Two M4 bolts clamp a thin aluminium tube between two plates, and without support inside they would crush it. Please design that support.

The tube is 20 x 20 mm outside with a 1.2 mm wall, so 17.6 mm square inside with sharp corners. Measured from the tube's open end, the bolts pass through top and bottom at 12 and 73 mm, on the centre line, in 4.3 mm holes. The part slides in from that end, is bedded in epoxy, and must let both bolts drop through without fishing for the holes.

Each bolt is tightened to 1 N m, which clamps with about 1,250 N. The tube is a drone's arm, so it vibrates, and every gram counts. 0 to 40 °C, some damp. Each craft has four arms, which makes 16,000 pieces a year.

Only the two bolts need support, so a solid block would be mostly dead weight. I use two upright sleeves joined by a 1.6 mm web, moulded in PA6-GF30. At 16,000 a year a mould is the obvious route.

The web sets the sleeves 61 mm apart, so both line up once one does. It is 17.3 mm wide, which leaves 0.3 mm in the tube for epoxy, and a long slot lightens it.

The sleeves are 8.5 mm across at the web and taper to 8.2 mm at their ends. The bore widens from 4.6 to 4.9 mm. Both tapers are draft for a mould that parts at the web. The end face is then 34 mm², and 1,250 / 34 = 37 MPa, which glass-filled nylon carries. The sleeves are also 17.3 mm high, and the epoxy fills what is left under the tube's walls. Fillets of 0.8 mm join sleeve and web.

The part in OpenSCAD (millimetres):

```openscad
// Root insert. The origin lies midway between the bolts, 42.5 mm from the tube's open end; x runs along the tube, z along the bolts.

$fn = 96;
eps = 0.01;

TUBE = 20;
TUBE_WALL = 1.2;
ARM_BOLTS = [72, 133];  // from the craft's centre; the tube's open end is at 60
M4_CLEAR = 4.3;
DRAFT = 1;  // of all mouldings
INSERT_W = TUBE - 2 * TUBE_WALL - 0.3;  // anti-crush inserts, with room for the epoxy that beds them
INSERT_WEB = 1.6;
ROOT_SLEEVE = 8.5;
INSERT_PLAY = 0.3;
INSERT_FILLET = 0.8;

module web(length, slot) {
    slot_w = INSERT_W - 6;
    linear_extrude(INSERT_WEB, center = true)
        difference() {
            hull() {
                square([length, INSERT_W - 2], center = true);
                square([length - 2, INSERT_W], center = true);
            }
            hull()
                for (s = [-1, 1])
                    translate([s * (slot - slot_w) / 2, 0])
                        circle(d = slot_w);
        }
}

// Tapers from the middle to both ends, with a fillet at the web.
module sleeve_body(sleeve) {
    lean = INSERT_W / 2 * tan(DRAFT);
    fillet_z = INSERT_WEB / 2 + INSERT_FILLET;
    fillet_x = sleeve / 2 - fillet_z * tan(DRAFT) + INSERT_FILLET / cos(DRAFT);
    steps = 24;
    fillet_arc = [
        for (i = [0 : steps])
            let (a = 270 - i * (90 - DRAFT) / steps)
                [fillet_x + INSERT_FILLET * cos(a), fillet_z + INSERT_FILLET * sin(a)]
    ];
    rotate_extrude()
        for (flip = [0, 1])
            mirror([0, flip])
                polygon(concat(
                    [[0, 0], [fillet_x, 0]],
                    fillet_arc,
                    [[sleeve / 2 - lean, INSERT_W / 2], [0, INSERT_W / 2]]
                ));
}

// Widens from the middle to both ends.
module sleeve_bore(bore) {
    h = INSERT_W / 2 + eps;
    r = bore / 2 + h * tan(DRAFT);
    rotate_extrude()
        polygon([[0, -h], [r, -h], [bore / 2, 0], [r, h], [0, h]]);
}

// A web that slides into the tube and carries a sleeve round each bolt.
module insert(half, sleeve, bore, upright) {
    difference() {
        union() {
            web(2 * (half + INSERT_FILLET + 1) + sleeve, 2 * upright - sleeve - 6);
            for (s = [-1, 1])
                translate([s * upright, 0, 0])
                    sleeve_body(sleeve);
        }
        for (s = [-1, 1])
            translate([s * upright, 0, 0])
                sleeve_bore(bore);
    }
}

half = (ARM_BOLTS[1] - ARM_BOLTS[0]) / 2;

insert(half, ROOT_SLEEVE, M4_CLEAR + INSERT_PLAY, half);
```
